Crockery must not slide on a robot's trays when it brakes at 1.5 m/s² on a 5 degree ramp, so each tray gets a loose, washable lining. The tray's recess is 7.5 mm deep. From its middle, the flat floor runs to ±238.6 mm lengthwise; its half width grows from about 197 mm at the front end to 237 mm, steps in to 179.6 mm at 36 mm ahead of the middle, and draws in to about 167 mm at the rear, with end corners of about 40 mm radius. Food and hot plates touch it, and 800 are needed a year.

Braking on the ramp asks for friction of (1.5 + 0.86)/9.8 = 0.24 under the plates. Silicone sheet should hold more than that, even under glazed crockery, and it stands hot plates and the dishwasher. Its grip when wet is still to be tested.

At 1.5 mm it is thick enough to lie flat by itself, and it leaves 6 mm of the recess as a rim. It needs no adhesive and lifts out for washing.

The outline follows the tray's floor, with about 3.6 mm of play all round. That keeps the edge off the rounded foot of the rim, where it would curl up, even when the mat is warm. Silicone grows by about 0.00025 of its length per degree, so a mat that hot plates or the dishwasher have warmed by 40 degrees gains 235 x 0.00025 x 40 = 2.35 mm at each end. Laid in the middle of a cool tray, it has 1.2 mm left there; with only 0.6 mm of play it would climb the foot by 1.8 mm. The play still leaves too little room for the mat to wander far. The inset of 19 mm is more than the 18 mm radius of the tray's shoulders, which would leave the mat a sharp point at each, so it has a radius of its own there, of 2 mm. The step on each side also stops it from being laid in back to front.

A flat outline without holes is one stroke of a steel-rule die, and the die is cheap enough for 800 a year.

The part in CadQuery (millimetres):

```python
"""Mat."""

import cadquery as cq

FRONT_X, REAR_X = -19, 91
INNER_Y = 197
TRAY_HALF = 254
TRAY_FRONT, TRAY_REAR = (208, 243, 253), 180  # half widths along the bowed front side, and at the rear end
TRAY_CORNER, NOTCH_GAP, NOTCH_R = 55, 2, 3
MAT_T = 1.5
MAT_INSET = 19  # leaves 3.6 of play on the tray's floor, as silicone grows when it is warm
MAT_CORNER = 2  # at the shoulders, whose radius is less than the inset


def tray_outline(shoulder):
    """Behind its shoulders a tray is no wider than the gap between the uprights, so that it slides out to the front."""
    front, rear, waist = FRONT_X - NOTCH_GAP, REAR_X + NOTCH_GAP, INNER_Y - NOTCH_GAP
    middle = (front - TRAY_HALF) / 2
    length, drop = TRAY_HALF - rear, waist - TRAY_REAR
    bow = (length**2 + drop**2) / (2 * drop)  # radius of the arc that leaves the waist tangentially
    outline = (
        cq.Workplane("XY")
        .moveTo(-TRAY_HALF, TRAY_FRONT[0])
        .threePointArc((middle, TRAY_FRONT[1]), (front, TRAY_FRONT[2]))
        .lineTo(front, waist)
        .lineTo(rear, waist)
        .radiusArc((TRAY_HALF, TRAY_REAR), bow)
        .lineTo(TRAY_HALF, -TRAY_REAR)
        .radiusArc((rear, -waist), bow)
        .lineTo(front, -waist)
        .lineTo(front, -TRAY_FRONT[2])
        .threePointArc((middle, -TRAY_FRONT[1]), (-TRAY_HALF, -TRAY_FRONT[0]))
        .close()
    )
    notches = cq.selectors.BoxSelector((front - 1, -waist - 1, -1), (front + 1, waist + 1, 1))
    return (
        cq.Sketch()
        .face(outline.val())
        .vertices("<X or >X")
        .fillet(TRAY_CORNER)
        .reset()
        .vertices(notches)
        .fillet(NOTCH_R)
        .reset()
        .vertices("<Y or >Y")
        .fillet(shoulder)
        .reset()
    )


outline = tray_outline(MAT_INSET + MAT_CORNER).wires().val()
mat = cq.Workplane("XY", obj=outline).toPending().offset2D(-MAT_INSET).extrude(MAT_T)

result = mat
```
